Please design the ring that locks a drone's landing skid to its leg. The crew must be able to tighten it with bare fingers, and the skid must stay on even if that grip is lost.

The leg is an aluminium tube, 35 mm outside, 0.8 mm wall. From its lower end a 2 mm slit runs 60 mm up one side. Inside is the skid fitting's plastic spigot, 33.1 mm across and 32 mm long, hollow to 24 mm. Squeezing the tube on to it makes the joint.

At 14 mm above the tube's end, 90° anticlockwise from the slit as seen from above, tube and spigot both have a 3.4 mm hole for a retaining screw. The skid with its fitting weighs about a quarter of a kilogram and hangs from the joint in flight at up to 3 g; the thrust of a landing goes through a shoulder, not through this ring. Quantity: 40 a year, for wet grass and dew.

Finger torque has to close a metal tube, so the ring is a split clamp with one M4 thumb screw. It is milled from 6061-T6, tumbled and anodised.

The bore is 35.05 mm. To bring the tube down on the spigot it must shrink by 0.35 mm, which takes 0.35 × π = 1.1 mm out of the slit at the bore, and more at the screw. The slit is therefore 3 mm wide. The screw sits 28 mm from the axis, in lugs 14 mm wide overall; one lug is drilled clear and the other is threaded.

The ring is 43 mm outside and 16 mm high, with a wall of 4 mm. On the side of the retaining hole a flat rib brings it to 5 mm, for an M3 thread. It lies 11 mm above the ring's lower face, so the ring sits 3 mm above the end of the tube. A screw there passes through tube and spigot and holds the skid on whatever the thumb screw does.

CAD program (CadQuery, mm):

```python
"""Leg collar. z = 0 is its lower face, 3 mm above the end of the tube; the slit is at +x."""

import math
import cadquery as cq

M3 = 3
M4 = 4
M4_CLEAR = 4.5
EDGE = 0.4  # lead-in chamfer of bores and spigots
LEG_D = 35
COLLAR_D, COLLAR_H, COLLAR_BORE, COLLAR_Z = 43, 16, LEG_D + 0.05, 3
COLLAR_LUG, COLLAR_LUG_W, COLLAR_SCREW_X, COLLAR_SLIT = 34, 14, 28, 3  # the slit closes by 1.6 at the screw to grip the spigot
TEE_KEY_Z, COLLAR_RIB_W, COLLAR_RIB_Y = 14, 8, 22.5  # a key screw in a rib of the collar passes the walls of leg and tee (the skid fitting), and keeps the skid on


def polar(r, angle):
    return r * math.cos(math.radians(angle)), r * math.sin(math.radians(angle))


def keel(d, half, level):
    """The flanks that run from a flat, `half` wide to each side at height `level`, tangent to a circle of diameter d."""
    turn = math.degrees(math.atan2(level, half) + math.acos(d / 2 / math.hypot(half, level)) * (1 if level < -d / 2 else -1))
    x, y = polar(d / 2, turn)
    return [(-x, y), (-half, level), (half, level), (x, y)]


rib = keel(COLLAR_D, COLLAR_RIB_W / 2, COLLAR_RIB_Y)
lug_root = math.sqrt((COLLAR_D / 2) ** 2 - (COLLAR_LUG_W / 2) ** 2)

collar = (
    cq.Workplane("XY")
    .moveTo(COLLAR_LUG, -COLLAR_LUG_W / 2)
    .lineTo(COLLAR_LUG, COLLAR_LUG_W / 2)
    .lineTo(lug_root, COLLAR_LUG_W / 2)
    .threePointArc(polar(COLLAR_D / 2, 45), rib[3])
    .lineTo(*rib[2])
    .lineTo(*rib[1])
    .lineTo(*rib[0])
    .threePointArc((0, -COLLAR_D / 2), (lug_root, -COLLAR_LUG_W / 2))
    .close()
    .extrude(COLLAR_H)
)
collar = collar.edges("|Z").filter(lambda e: abs(e.Center().x - lug_root) < 0.01).fillet(3.5)
collar = collar.edges("|Z and >X").fillet(1.5)

# The bore with its lead-ins, then the slit
collar = collar.faces(">Z").workplane(origin=(0, 0, 0)).hole(COLLAR_BORE)
collar = collar.edges("%CIRCLE").filter(lambda e: abs(e.radius() - COLLAR_BORE / 2) < 0.01).chamfer(EDGE)
collar = collar.cut(cq.Workplane("XY").box(COLLAR_LUG, COLLAR_SLIT, COLLAR_H, centered=(False, True, False)))

# The clamp screw: clearance at -y, thread at +y
screw = cq.Workplane("XZ", origin=(COLLAR_SCREW_X, 0, COLLAR_H / 2))
collar = collar.cut(screw.circle(M4_CLEAR / 2).extrude(COLLAR_LUG_W / 2))
collar = collar.cut(screw.circle(M4 / 2).extrude(-COLLAR_LUG_W / 2))

# The key screw in the rib
key = cq.Workplane("XZ", origin=(0, 0, TEE_KEY_Z - COLLAR_Z)).circle(M3 / 2).extrude(-COLLAR_RIB_Y)
collar = collar.cut(key)

result = collar
```
